A sliding block puzzle ends when its large block slides out of the tray. This rail closes the near end of the field, must let that block through, and must stop all the others. Datum: the floor's top surface, on the centre line.

1. The rail stands on the wooden floor between two side rails, whose inner faces are 50.8 mm each way. It has 6.5 mm of floor from the field to the front edge.
2. The rim is 14.5 mm up, level with the side rails.
3. The large block is 50 mm wide and 7 mm high. It arrives up to 0.8 mm off centre and slides on the floor.
4. The other blocks are 25 mm wide or more and 11 mm high, with edges rounded to 0.5 mm.
5. Any of these may be pushed against the rail with 100 N, and a thumb may press down on the rim with 100 N.
6. Indoor use through the seasons; 10,000 a year.

Only height tells the blocks apart, so the gate is a low opening under a bridge. I make it 8.5 mm high. The large block has 1.5 mm above it, and the others overlap the bridge by 2.5 mm, 2 mm of it flat. The width is 53 mm, which leaves 1.5 mm a side for a block that can be 0.8 mm off centre.

The bridge is then 6 mm high and 6.5 mm thick. Pushed at mid-span and taken as simply supported, it sees 100 x 53 / 4 over 42 mm³, about 32 MPa, and 34 MPa under a thumb. Acacia with the grain along the rail takes about 65 MPa.

The gate is open at the lower edge, so routing across the strip makes it with square corners, and the floor serves as its sill. Two feet of 24.3 mm are left to glue to the floor, and the ends are glued to the side rails. The feet are the weak place and need a push test.

The rail is crosscut to 101.6 mm from a strip with both upper edges bevelled 0.4 mm.

The part in CadQuery (millimetres):

```python
"""Tray exit rail."""

import cadquery as cq

CELL = 25
LARGE_T = 7  # only the large block is low enough for the gate
COLUMNS = 4
PLAY = 1.6  # each way; four blocks side by side swell by 1 across the grain
FIELD_W = COLUMNS * CELL + PLAY
WALL = 6.5
HEIGHT = 32.5
FLOOR_Z = 18  # the playing surface
BEVEL = 0.4  # planed on the rail strip, sanded on the corners and underside of the glued tray
RAIL_H = HEIGHT - FLOOR_Z
GATE_W, GATE_H = 2 * CELL + 3, LARGE_T + 1.5
ON_BASE = (True, True, False)


def rail(length):
    return (
        cq.Workplane("XY")
        .box(length, WALL, RAIL_H, centered=ON_BASE)
        .faces(">Z")
        .edges("|X")
        .chamfer(BEVEL)
    )


gate = cq.Workplane("XY").box(GATE_W, WALL, GATE_H, centered=ON_BASE)

result = rail(FIELD_W).cut(gate)
```
